In a small robot's neck, this bracket carries the head's tilt drive on top of the pan drive. The datum is the centre of the pan horn's upper face: the tilt axis runs crosswise 27 mm above it and 12 mm ahead, and the tilt drive's horn and idler faces are 41 mm apart. All three faces are 22 mm discs with eight M2 threads on a 16 mm circle and a centre screw within 8 mm. The tilt drive peaks at 2.3 N m, and its case sweeps a radius of 19.1 mm over the bracket as the head turns from 20 degrees up to 90 down. The head takes knocks when the robot falls. Make four a year.

Three discs in three planes call for a U. It is laser-cut from 2 mm 5052-H32, folded with 2 mm inside radii and anodised.

The legs are 41.1 mm apart inside, so the drive slides in with 0.1 mm to spare and the screws close the gap. They rise straight for 4 mm beyond the bend, then lean forward to the tilt axis. Base and legs are 22 mm wide, the width of the discs they hold.

The horn side takes the drive's torque alone, and this twists the base beside the pan horn: 3 x 2,300 / (22 x 2²) = 78 MPa in shear, about 70% of yield. Hard knocks are to be tested. The axis is 25 mm above the inside of the base, so the sweeping case clears it by 5.9 mm, and the 2 mm heads of the pan screws fit beneath. Each disc gets 2.2 mm holes and an 8 mm eye.

The part in build123d (millimetres):

```python
"""Neck fork. The pan horn's upper face lies on z = -SHEET, centred under the origin, and x runs ahead."""

import math
from types import SimpleNamespace
from build123d import *

TILT_AHEAD = 12
SHEET = 2
PLAY = 0.05  # between a fork or saddle and each face that it spans; its legs spring by the scatter of the bends
CLEAR = {2: 2.2, 2.5: 2.7, 3: 3.4, 4: 4.5}  # clearance holes by thread
MARGIN = 4  # from a bend to where its leg begins to lean
SMALL = SimpleNamespace(name="Arm", half=17.8, head=12, tail=38.6, corner=5, flange=14.5, cover=17.75, face=20.5, horn=22, circle=16, eye=8, m=2,
                        row=15, stations=(6.3, 23.3), end=35.8, end_row=8.5, cover_end=32.5, back=(14, 30, 18), socket=21, hub=8, saddle=20.9, ribs=3)
HORN_BOLTS = 8
NECK_RISE = 27  # from the pan horn to the tilt axis
X = Vector(1, 0, 0)


def area(x0, x1, y0, y1, corner=0):
    """A rectangle between its limits."""
    with BuildSketch() as sketch:
        with Locations(((x0 + x1) / 2, (y0 + y1) / 2)):
            RectangleRounded(abs(x1 - x0), abs(y1 - y0), corner) if corner else Rectangle(abs(x1 - x0), abs(y1 - y0))
    return sketch.sketch


def belt(*circles):
    """The outline of a belt round circles (x, y, radius), listed anticlockwise."""
    corners = []
    for (xa, ya, ra), (xb, yb, rb) in zip(circles, circles[1:] + circles[:1]):
        out = math.atan2(yb - ya, xb - xa) - math.acos((ra - rb) / math.hypot(xb - xa, yb - ya))
        corners += [(x + r * math.cos(out), y + r * math.sin(out)) for x, y, r in ((xa, ya, ra), (xb, yb, rb))]
    with BuildSketch() as sketch:
        with BuildLine():
            for start, end, following in zip(corners[::2], corners[1::2], corners[2::2] + corners[:1]):
                run = Line(start, end)
                TangentArc(end, following, tangent=run % 1)
        make_face()
    return sketch.sketch


def horn_bolts(size, every=1):
    turns = [math.radians((k + 0.5) * 360 / HORN_BOLTS) for k in range(0, HORN_BOLTS, every)]
    return [(size.circle / 2 * math.cos(turn), size.circle / 2 * math.sin(turn)) for turn in turns]


def horn_holes(size, x=0, y=0):
    """The bolt circle of a horn or idler, and the eye for its centre screw."""
    with BuildSketch() as sketch:
        with Locations((x, y)):
            Circle(size.eye / 2)
            with Locations(*horn_bolts(size)):
                Circle(CLEAR[size.m] / 2)
    return sketch.sketch


def flange(edge, x0, x1, t, leg, angle=90):
    """A bend from x0 to x1 with its leg. edge: on the inside face where the bend begins, y outward.
    The leg's outline begins at y = t, so that y is the height over the inside face."""
    with BuildPart() as bend:
        with BuildSketch(Plane.XZ):
            add(area(x0, x1, -t, 0))
        revolve(axis=Axis((0, 0, t), X), revolution_arc=angle)
        with BuildSketch(Plane(Pos(0, 0, t) * Rot(angle, 0, 0) * Pos(0, -t, -t))):
            add(leg)
        extrude(amount=-t)
    return bend.part.moved(edge)


def channel(inside, t, x0, x1, leg, base_holes, more=None):
    """A U along x: the inside of its base lies on z = 0, and its legs rise at y = +-inside / 2."""
    flat = inside / 2 - t
    with BuildPart() as part:
        add(flange(Pos(0, flat, 0), x0, x1, t, leg))
        mirror(about=Plane.XZ)
        with BuildSketch():
            add(area(x0, x1, -flat, flat))
            if more:
                add(more)
            add(base_holes, mode=Mode.SUBTRACT)
        extrude(amount=-t)
    return part.part


def fork_leg(size, t, rise, ahead=0, root=None):
    """A fork's leg, round about the horn that it holds; root: its width at the bend, if that is more than the horn's."""
    half, straight = (root or size.horn) / 2, t + MARGIN
    with BuildSketch() as leg:
        add(belt((0, straight, half), (ahead, rise, size.horn / 2)))
        add(area(-2 * half, 2 * half, -half, straight), mode=Mode.SUBTRACT)
        add(area(-half, half, t, straight))
        add(horn_holes(size, ahead, rise), mode=Mode.SUBTRACT)
    return leg.sketch


def span(size):
    return 2 * (size.face + PLAY)


rise = NECK_RISE
ahead = TILT_AHEAD

result = channel(span(SMALL), SHEET, -SMALL.horn / 2, SMALL.horn / 2, fork_leg(SMALL, SHEET, rise - SHEET, ahead), horn_holes(SMALL))
```
